- Closes the top of a tracked soil testing rig's deck frame, and carries the tester. One per rig, 100 a year.
- Datum: frame's front edge and centre line. The frame is 730 wide and 1,470 long, of 32 mm wide tubes with 6 mm corners. Lengthwise tubes lie at 145 to 177 and 333 to 365 each side; behind 1,036, the inner pair lies at 235 to 267. The rearmost cross tubes start at 1,438.
- Keep open: 290 wide back to 214 (test rod), and 470 wide behind 1,036 (engine).
- The tester stands on two 60 mm wide tubes at ±187. At 476 back, M12 screws go into nuts under the deck, up to 19 across flats. At 44 back, 8 mm pins pass at ±187 and M8 screws at ±250.
- Tray arms, 40 wide, reach in from the right to 240 from the centre line, at 314, 694, 884 and 1,244. Only the last ends on an inner tube.
- On the left a rod holder, about 56 kg when full, stands on two 2 mm sides at 256 and 349, from 801 to 986. Its weight lies 100 ahead of them.
- On the plate at ±335 stand the jack lugs, 12 thick and 44 long, and the posts of the jacks' stow rings, 24 wide, at 106 to 116 and 1,354 to 1,364.
- Load: 3 kN down through the tester's tubes; 1.9 kN up at each jack lug, at ±335, 23 from either end.
- Outdoors, mud and rain.

The frame's tubes should carry the loads, and the plate should only join them. The tester's tubes overlap the inner rails by 20 mm and the jack lugs stand over the outer ones. Two things still bear on the plate between rails: the ends of the front three tray arms, with about 0.2 kN upward each, and the rod holder's inner side. With its weight 100 mm ahead of its 185 mm foot, the holder presses 0.55 x 285 / 185 = 0.85 kN on the foot's front end, half of it on the inner side. Midway across the 156 mm between rails, 425 N bend a strip as wide as the span with 425 x 156 / 4 = 16,600 N mm, which is 71 MPa at 234 mm³. A jolt of three times the weight makes it 213 MPa, under the 235 MPa of S235, so 3 mm is enough. It is one flat laser-cut piece, welded on and powder coated with the frame.

The outline follows the two openings. Along the sides it stops at 362, 3 mm short of the tubes' outer faces. The tubes' rounded corners have dropped 0.8 mm there, and the weld fills the groove.

Holes are 13 mm for the M12 screws and 9 mm for pins and M8 screws. At ±187 the M12 nut's flat can sit clear of the inner rail, so the nut welds straight to the plate.

Behind 1,134 one tray arm reaches in, and it bridges from tube to tube. There I cut a window of 50 x 304 mm on each side, from 267 to 317, which saves 0.36 kg apiece.

The windows stop 16 mm short of the outer tubes because of what stands at ±335. Cut out to the tubes at 333, they would save 0.47 kg apiece, but the rear ring posts would hang over them by 10 of their 24 mm, and the rear jack lugs by 4 of their 12 mm along 13 mm, where their inner welds would find no plate. With the edge at 317, 6 mm of plate is left beside the posts and 12 mm beside the lugs for these welds.

CAD program (OpenSCAD, mm):

```openscad
// Deck plate. x = 0 is the centre line, with +x to the left; y = 0 lies 404 behind the frame's front edge, with +y to the rear; z = 0 is the underside.

$fn = 96;

SIDES = [1, -1];
CHEEK_X = 145;
DECK_T = 3;
DECK_TUBE = 32;
DECK_HALF = 365;
DECK_Y = [-404, 1066];
NOTCH_Y = -190;
WELL_Y = 632;
WELL_X = 235;
BASE_HALF = 217;
BASE_TUBE = 60;
BASE_X = BASE_HALF - BASE_TUBE / 2;
BASE_SCREW = [BASE_X, 72];
BASE_PIN_Y = -360;
BRACKET_BOLT_X = 250;

module box_of(u0, u1, v0, v1, radius) {
    offset(r = radius) offset(delta = -radius)
        translate([u0, v0]) square([u1 - u0, v1 - v0]);
}

module discs(diameter, places) {
    for (place = places) translate(place) circle(d = diameter);
}

module deck_plate() {
    half = [
        [CHEEK_X, NOTCH_Y],
        [CHEEK_X, DECK_Y[0]],
        [DECK_HALF - 3, DECK_Y[0]],
        [DECK_HALF - 3, DECK_Y[1]],
        [WELL_X, DECK_Y[1]],
        [WELL_X, WELL_Y]
    ];
    linear_extrude(DECK_T) difference() {
        polygon(concat(half, [for (i = [len(half) - 1 : -1 : 0]) [-half[i][0], half[i][1]]]));
        for (s = SIDES) {
            box_of(s * 292 - 25, s * 292 + 25, 730, DECK_Y[1] - DECK_TUBE, 4); // leaves plate for the inner welds of ring posts and jack lugs
            discs(13, [[s * BASE_SCREW[0], BASE_SCREW[1]]]);
            discs(9, [[s * BASE_X, BASE_PIN_Y], [s * BRACKET_BOLT_X, BASE_PIN_Y]]);
        }
    }
}

deck_plate();
```
